Look into the open lid of the jewelry box and this is the largest surface you see: a soft, cushioned panel. We need its outer skin.

The lined inside of the lid is 213.4 x 171.4 mm, and the panel should fill it without a visible gap along the sides. Its filling is settled: a stiff card, 211 x 169 x 2 mm, with 10 mm of wadding of the same outline on it. The finished panel is glued to the lid's flat top panel, 28.4 mm from the lined rim. Rings standing in the base need at least 10 mm of free height inside the lid. The skin carries no load, but it must stay taut, and it must not scratch or shed onto jewelry.

Suede, 0.6 mm thick, suits a surface that jewelry may brush against, and it folds tightly. It covers the wadding, turns down the four sides and ends in flaps 15 mm wide behind the card. Glue on the flaps keeps the face taut, and the same flaps are then glued to the top panel, which hides their raw edges.

The flaps are mitred at 45 degrees, so they don't overlap and the back lies flat.

With its fold, the suede stands 1.2 mm out from the card on every side, which fills the 213.4 x 171.4 mm opening. The whole pad is 13.2 mm thick and leaves 15.2 mm free below the rim.

A steel-rule die cuts the blank. The price of separate flaps is a 1.4 mm notch at each corner, where two of them meet.

The part in CadQuery (millimetres):

```python
"""Lid pad, face up: z = 0 is the back of the card, 0.6 mm from the lid's top panel."""

import math

import cadquery as cq

LENGTH = 241
DEPTH = 199
HIDE, SUEDE, WALL = 1.2, 0.6, 12
PLAY = 0.2
CORE_L, CORE_D = LENGTH - 2 * HIDE, DEPTH - 2 * HIDE
INSIDE_L, INSIDE_D = CORE_L - 2 * (WALL + SUEDE), CORE_D - 2 * (WALL + SUEDE)
CARD, WADDING = 2, 10  # inside the pads
FLAP, TUCK = 15, SUEDE  # the suede turned behind a card, and its fold
WRAP = 2 * (TUCK + SUEDE)
LID_PAD = (INSIDE_L - WRAP, INSIDE_D - WRAP, CARD + WADDING)


def pad(width, depth, filling):
    """Suede over a card, with four mitred flaps turned behind it."""
    part = cq.Workplane("XY", origin=(0, 0, filling)).box(width, depth, SUEDE, centered=(True, True, False))
    outer, inner = TUCK + SUEDE, TUCK  # radii of the fold
    bend = filling / 2 - TUCK  # height of the fold's centres
    diagonal = math.sqrt(0.5)
    for turn, along, across in ((0, width, depth), (90, depth, width), (180, width, depth), (270, depth, width)):
        half = along / 2 - PLAY
        side = (
            cq.Workplane("YZ", origin=(0, -across / 2, filling / 2))
            .moveTo(0, bend + outer)
            .threePointArc((-outer * diagonal, bend + outer * diagonal), (-outer, bend))
            .lineTo(-outer, -bend)
            .threePointArc((-outer * diagonal, -bend - outer * diagonal), (0, -bend - outer))
            .lineTo(0, -bend - inner)
            .threePointArc((-inner * diagonal, -bend - inner * diagonal), (-inner, -bend))
            .lineTo(-inner, bend)
            .threePointArc((-inner * diagonal, bend + inner * diagonal), (0, bend + inner))
            .close()
            .extrude(half, both=True)
        )
        flap = (
            cq.Workplane("XY", origin=(0, -across / 2, 0))
            .polyline([(-half, 0), (half, 0), (half - FLAP, FLAP), (FLAP - half, FLAP)])
            .close()
            .extrude(-SUEDE)
        )
        part = part.union(side.union(flap).rotate((0, 0, 0), (0, 0, 1), turn))
    return part


result = pad(*LID_PAD)
```
